- Link of a drawing toy, 94 mm between two vertical, greased pivots. Heights are from its underside.
- Pen end: turns round a sleeve that hangs from another arm. The sleeve has a flange 17.2 mm across and 1.6 mm high at the bottom, with less than 0.7 mm of gate stub on its edge. Above it is a journal, 14.74 mm narrowing to 14.6 mm. The other arm's underside is at 7.5 mm.
- Elbow end: rests on the 17 mm face of a drum 18.6 mm across. A post rises from that, 6.23 mm at its root and 6.0 mm at its tip, 9.4 mm long. A screw with a 10 mm washer sits on the post, and presses down a spring 7.5 mm across and 3.6 mm long with 1.5 N.
- A cap closes the elbow at 11.9 mm, with a spigot 15.3 mm across and 3 mm deep.
- The nib drags with 0.1 N; play at the pivots shows in the drawing.
- Children see and touch it.
- 50,000 a year.

Play matters here far more than strength, so both pivots get as much length as the heights allow. I mould the link in ABS in one piece, and core pins form both bores.

At the pen a 22.5 mm ring carries a collar that stands up to 0.2 mm below the other arm. This makes the bush 5.7 mm long where the ring alone would give 4.3 mm. Its bore follows the journal's taper with 0.15 mm of play. An 18.6 mm recess below clears the flange and its gate stub.

The elbow is a cup with a bush inside. The bore has 0.1 mm of play, again with matching taper. A recess on top takes the spring, and the bush ends 0.2 mm short of the washer, so the screw can't clamp the joint.

Between them runs a bar 10 by 5.6 mm. It is cored from below to a 2.2 mm top and 2.5 mm sides, with two cross ribs, so the visible side stays smooth.

CAD program (FreeCAD, mm):

```python
"""Left forearm. Its underside is at z = 39.5, and the pen pivot's axis at x = y = 0. The collar that stands in the ring is the pen pivot's bush."""

import math
import FreeCAD as App
import Part
from FreeCAD import Vector

draft = 0.7
slope = math.tan(math.radians(draft))
wall = 2.2
thin = 1.6
play = 0.2
pivot_play, journal_play = 0.1, 0.15  # the greased pivots, from ground core pins: the elbow; the pen
gate_room = 0.7
forearm_long = 94  # from pivot to pivot
arm_edge = 1
drum_d = 18.6
top_cap_high = 1.8
drum_blend = 0.5
left_z = 39.5
left_top = 53.2
right_z = 47
forearm_high, forearm_wide = 5.6, 10
forearm_wall, forearm_rib, forearm_ribs = 2.5, 1.3, (36, 61)
post_d = 6
post_long = 9.4
bush_d = 10.6
elbow_spring_d = 7.5
elbow_spring_long = 3.6
ring_d, ring_top, ring_edge, collar_d, moat_wide, moat_deep = 22.5, 45.4, 0.5, 18, 1, 1.3
sleeve_journal_d, sleeve_flange_d, sleeve_flange_top = 14.6, 17.2, left_z + thin


def peg(root, tip, d):
    """A boss or a cored hole, d across at its tip and wider toward its root by the draft."""
    run = Vector(*tip) - Vector(*root)
    return Part.makeCone(d / 2 + run.Length * slope, d / 2, run.Length, Vector(*root), run)


def oblong(x, z, long, wide, corner=0):
    """The outline of a rectangle centred on (x, 0), at height z."""
    a, b = long / 2 - corner, wide / 2 - corner
    spots = [Vector(x + a, b, z), Vector(x - a, b, z), Vector(x - a, -b, z), Vector(x + a, -b, z)]
    if not corner:
        return Part.makePolygon(spots + spots[:1])
    arcs = [Part.makeCircle(corner, p, Vector(0, 0, 1), 90 * i, 90 * i + 90) for i, p in enumerate(spots)]
    sides = [Part.makeLine(arcs[i - 1].Vertexes[-1].Point, arcs[i].Vertexes[0].Point) for i in range(4)]
    return Part.Wire([e for pair in zip(sides, arcs) for e in pair])


def tapered(x, z, long, wide, high, taper, corner=0):
    """A block on an oblong, narrower toward its top by the taper in degrees."""
    inset = high * math.tan(math.radians(taper))
    top = oblong(x, z + high, long - 2 * inset, wide - 2 * inset, corner - inset if corner else 0)
    return Part.makeLoft([oblong(x, z, long, wide, corner), top], True, True)


def round_edges(part, z, radius):
    return part.makeFillet(radius, [e for e in part.Edges if all(abs(v.Z - z) < 0.01 for v in e.Vertexes)])


def lead_in(part, centre, d, size=0.4):
    """Chamfers the end of a shaft or the mouth of a bore that is about d across."""
    return part.makeChamfer(size, [
        e for e in part.Edges
        if isinstance(e.Curve, Part.Circle)
        and (e.Curve.Center - Vector(*centre)).Length < 0.01
        and abs(2 * e.Curve.Radius - d) < 0.4
    ])


def drum(part, at, z0, z1):
    """Hollows half an elbow, from z0 to z1, into a cup that is open at the top, for the cap's spigot."""
    mouth, web = z1, z0 + thin
    bore = drum_d - 2 * thin
    part = part.cut(peg((*at, mouth), (*at, web), bore - 2 * slope * abs(mouth - web)))
    return lead_in(part, (*at, mouth), bore, 0.3)


def blend_to_drum(part, at, z, high):
    """Rounds the corner in which a forearm, from z up, meets its drum."""
    def in_corner(edge):
        spots = edge.discretize(3)
        return spots[1].z > z + 0.01 and all(
            abs(math.hypot(p.x - at[0], p.y) - drum_d / 2) < 0.2
            and p.x < at[0]
            and abs(p.y) < forearm_wide / 2 + 0.01
            and p.z < z + high + 0.01
            for p in spots
        )
    return part.makeFillet(drum_blend, [e for e in part.Edges if in_corner(e)])


def elbow_bush(part, at, z):
    """The post's bore, and behind it the elbow spring's recess; the bush ends just short of the screw's washer."""
    end = z + post_long - play
    part = part.fuse(peg((*at, z + 1), (*at, end), bush_d)).removeSplitter()
    part = part.cut(peg((*at, z - 1), (*at, end), post_d + pivot_play))
    part = part.cut(peg((*at, end), (*at, z + post_long - elbow_spring_long), elbow_spring_d + 0.4))
    return lead_in(part, (*at, z), post_d + pivot_play, 0.3)


def forearm_channel(z, start, ribs):
    """The coring under a forearm, from x = start to the elbow, with its cross ribs."""
    channel = tapered((forearm_long + start) / 2, z, forearm_long - start, forearm_wide - 2 * forearm_wall, forearm_high - wall, 1, 1)
    channel = channel.cut(peg((forearm_long, 0, z + 10), (forearm_long, 0, z), drum_d - 0.4))
    for x in ribs:
        channel = channel.cut(tapered(x, z, forearm_rib, forearm_wide, forearm_high, -draft))
    return channel


def pen_ring():
    return round_edges(peg((0, 0, left_z), (0, 0, ring_top), ring_d), ring_top, ring_edge)


elbow, collar_top = (forearm_long, 0), right_z - play
arm = tapered(forearm_long / 2, left_z, forearm_long, forearm_wide, forearm_high, 1)
arm = round_edges(arm, left_z + forearm_high, arm_edge)
arm = arm.fuse(peg((*elbow, left_z), (*elbow, left_top - top_cap_high), drum_d - 0.3)).removeSplitter()
arm = blend_to_drum(arm, elbow, left_z, forearm_high)
arm = arm.fuse(pen_ring()).removeSplitter()
arm = arm.cut(peg((0, 0, ring_top), (0, 0, ring_top - moat_deep), collar_d + 2 * moat_wide + 0.1))
arm = arm.fuse(peg((0, 0, left_z + 1), (0, 0, collar_top), collar_d)).removeSplitter()
arm = round_edges(arm, collar_top, 0.3)
arm = arm.cut(forearm_channel(left_z, ring_d / 2 + 0.3, forearm_ribs))
arm = drum(arm, elbow, left_z, left_top - top_cap_high)
arm = elbow_bush(arm, elbow, left_z)
arm = arm.cut(Part.makeCylinder(sleeve_flange_d / 2 + gate_room, sleeve_flange_top - left_z, Vector(0, 0, left_z)))
arm = arm.cut(peg((0, 0, sleeve_flange_top), (0, 0, collar_top), sleeve_journal_d + journal_play))
arm = lead_in(arm, (0, 0, sleeve_flange_top), sleeve_journal_d + journal_play, 0.3)

result = arm
Part.show(result)
```
